- Carries one front caster wheel of a standing wheelchair under a swivelling stem.
- Datum: the stem's axis, at the face on which the stem's 25 mm shoulder rests. An M10 thread passes down through the fork to a nut and a 20 mm washer.
- Wheel axle: M8 bolt, 50 mm behind the stem's axis and 128 mm below the datum face.
- Wheel: 172 mm in diameter, 42 mm wide at the tyre, 36 mm at the hub. Loose spacers fill what is left beside the hub.
- Load: 1,000 N upward at the axle, when the whole front load falls on one caster on a slope.
- Swivels freely; thresholds, wet floors.
- Needed: 400 a year.

I bend the fork from one 5 mm strip, pressed to a U in a single stroke. That avoids welds, and 5052-H32 takes the 10 mm inside radius without cracking.

The legs stand 52 mm apart inside, which leaves 5 mm beside the tyre. The crown is 48 mm wide because the 50 mm trail twists it. Each half takes 25 N m, or 3 × 25,000 / (48 × 5²) = 62 MPa of shear, with 40 MPa of bending at the stem's shoulder. Together that is about 115 MPa, against a yield near 190.

Below the crown the legs sweep back to the axle and narrow to round ends about 31 mm wide, where little bending is left. The 8.4 mm axle holes are drilled in line after bending, so that spring-back can't set the wheel askew. The crown has a 10.5 mm hole for the stem.

CAD program (build123d, mm):

```python
"""Caster fork. The stem's axis is the z axis and x runs rearward; z is the height above the floor, so the brief's datum face lies at z = 214."""

import math
from build123d import *

def polar(r, angle):
    return r * math.cos(math.radians(angle)), r * math.sin(math.radians(angle))


def spot(frame, u, v):
    """The place (x, z) of the point u, v of a frame (origin, angle) in the side view."""
    ((x, z), angle) = frame
    (a, b), (c, d) = polar(u, angle), polar(v, angle + 90)
    return x + a + c, z + b + d


CLEAR = {3: 3.4, 4: 4.5, 5: 5.5, 6: 6.6, 8: 8.4, 10: 10.5}
STEM_X = -636
TRAIL = 50
CASTER_D = 172
CASTER_AXLE = (STEM_X + TRAIL, CASTER_D / 2)
CROWN_Z, FORK_T, FORK_GAP, FORK_BEND = 214, 5, 52, 10


def rounded(points):
    """A face through corners (x, y) or (x, y, radius)."""
    corners, ends, edges = [Vector(p[0], p[1]) for p in points], [], []
    for k, (point, here) in enumerate(zip(points, corners)):
        a, b = (corners[k - 1] - here).normalized(), (corners[(k + 1) % len(points)] - here).normalized()
        r, half = point[2] if len(point) > 2 else 0, math.radians(a.get_angle(b)) / 2
        ends.append((here + a * (r / math.tan(half)), here + (a + b).normalized() * (r / math.sin(half) - r), here + b * (r / math.tan(half)), r))
    for (start, middle, end, r), following in zip(ends, ends[1:] + ends[:1]):
        if r:
            edges.append(Edge.make_three_point_arc(start, middle, end))
        if (following[0] - end).length > 1e-6:
            edges.append(Edge.make_line(end, following[0]))
    face = Face(Wire(edges))
    return face if face.normal_at().Z > 0 else Face(Wire([e.reversed() for e in edges[::-1]]))


def ribbon(points, width, radius, round_ends=False):
    """A face of even width along a line of corners, bent to this inside radius."""
    line, left, right = [Vector(*p) for p in points], [], []
    ways = [(b - a).normalized() for a, b in zip(line, line[1:])]
    for k, point in enumerate(line):
        a, b = ways[max(k - 1, 0)], ways[min(k, len(ways) - 1)]
        across = Vector(-a.Y - b.Y, a.X + b.X) * (width / 2 / (1 + a.dot(b)))
        radii = (radius, radius + width)[:: 1 if a.cross(b).Z > 0 else -1]
        if k in (0, len(ways)):
            point, radii = point + a * (width / 2 * round_ends * (1 if k else -1)), (width / 2 * round_ends,) * 2
        left.append(((point + across).X, (point + across).Y, radii[0]))
        right.append(((point - across).X, (point - across).Y, radii[1]))
    return rounded(right + left[::-1])


FACE_Y = Rot(-90, 0, 0)
FORK_LINE = [(s * (FORK_GAP + FORK_T) / 2, z) for s, z in ((-1, CASTER_AXLE[1] - 16), (-1, CROWN_Z - FORK_T / 2), (1, CROWN_Z - FORK_T / 2), (1, CASTER_AXLE[1] - 16))]

z, bend = CASTER_AXLE[1], CROWN_Z - FORK_T - FORK_BEND
cheek = [(-24, CROWN_Z + 1), (-24, bend - 6, 8), (*spot(((TRAIL, z), 24), -15.5, -15.5), 15), (*spot(((TRAIL, z), 24), 15.5, -15.5), 15), (40, 172, 40), (24, bend - 2), (24, CROWN_Z + 1)]
with BuildPart() as fork:
    extrude(Plane.YZ * ribbon(FORK_LINE, FORK_T, FORK_BEND), 80, both=True)
    extrude(Plane.XZ * rounded(cheek), 40, both=True, mode=Mode.INTERSECT)
    with Locations((0, 0, CROWN_Z)):
        Cylinder(CLEAR[10] / 2, 3 * FORK_T, mode=Mode.SUBTRACT)
    with Locations(Pos(TRAIL, 0, z) * FACE_Y):
        Cylinder(CLEAR[8] / 2, 2 * FORK_GAP, mode=Mode.SUBTRACT)

result = fork.part
```
